Two lead-acid batteries stand side by side on a steel tray in a mobile machine. One of these parts lies at each end of the pair and one along the front, so that the batteries cannot creep.

- The pair measures 522 × 480 mm and weighs 116 kg; cases vary by a millimetre or two.
- Each part is held by two M6 threads in the 6 mm tray, 360 mm apart, on a line 12 mm outside the batteries' nominal side.
- The tray reaches at least 26 mm past the batteries on these three sides.
- A cross member stands 16 mm above the tray right behind the pair and stops it there. Another, just as high, stands 26 mm in front of the pair.
- Bumps push with half the batteries' weight, about 570 N.
- It must come off with a hand tool when a battery is changed.
- Damp air, possible acid traces. 360 a year, all alike.

A flat strip does this, because the batteries only need a low kerb. It is 21.5 × 440 mm, laser-cut from 6 mm S235 and zinc-plated. At 440 mm it suits both the 480 mm end and the 522 mm front, so one piece serves all three places.

The cases vary, so the two holes are slots, 6.6 mm wide and drawn out by 10 mm across the strip. The fitter pushes the rail up to the battery and then tightens it. Along the front the two cases add up: if both are 2 mm over or under, the rail's edge must lie 4 mm outside or inside the nominal side. Slots drawn out by 5 mm would give less than 3 mm, and a 24 mm strip would leave only 2 mm to the cross member. At 21.5 mm the strip, 4 mm out, ends 25.5 mm from the nominal side, 0.5 mm short of the cross member. In mid-slot its edge lies 1.25 mm outside the nominal side, and the slots let it move 5.3 mm, so it also reaches 4 mm inside. The slots lie in the middle of the strip, which therefore fits either way round.

A weld on top of the tray would be in the front rail's way. The tray's designer is asked to keep the corner at the front cross member free of weld over its middle 450 mm.

Beyond each end of a slot 2.45 mm of steel is left. That is narrow for 6 mm plate, but only at the tip of the round end. Even if the screws slipped and each took 285 N there, it would bend with less than 80 MPa, and S235 yields at 235. Two M6 screws clamp it easily against 570 N, and a 12 mm screw passes through the strip and fills the tray's thread without standing out below.

The part in FreeCAD (millimetres):

```python
"""Battery rail. Is pushed up to the batteries in its slots."""

import FreeCAD as App
import Part
from FreeCAD import Vector

BATTERY_RAIL = (21.5, 440, 6)  # 4 mm out, the front one still clears the cross member by 0.5
RAIL_SCREWS = (-180, 180)


def centred(length, width, height, r):
    box = Part.makeBox(length, width, height, Vector(-length / 2, -width / 2, 0))
    return box.makeFillet(r, [e for e in box.Edges if e.BoundBox.ZLength > height / 2])


def slot(a, b, width, depth):
    a, b = Vector(*a, 0), Vector(*b, 0)
    way = (b - a).normalize() * (width / 2)
    out = Vector(way.y, -way.x, 0)
    wire = Part.Wire([
        Part.LineSegment(a + out, b + out).toShape(),
        Part.Arc(b + out, b + way, b - out).toShape(),
        Part.LineSegment(b - out, a - out).toShape(),
        Part.Arc(a - out, a - way, a + out).toShape(),
    ])
    face = Part.Face(wire)
    face.translate(Vector(0, 0, -1))
    return face.extrude(Vector(0, 0, depth + 2))


plate = centred(*BATTERY_RAIL, 4)
for y in RAIL_SCREWS:
    plate = plate.cut(slot((-5, y), (5, y), 6.6, BATTERY_RAIL[2]))  # for two cases that are each 2 mm over or under

result = plate
Part.show(result)
```
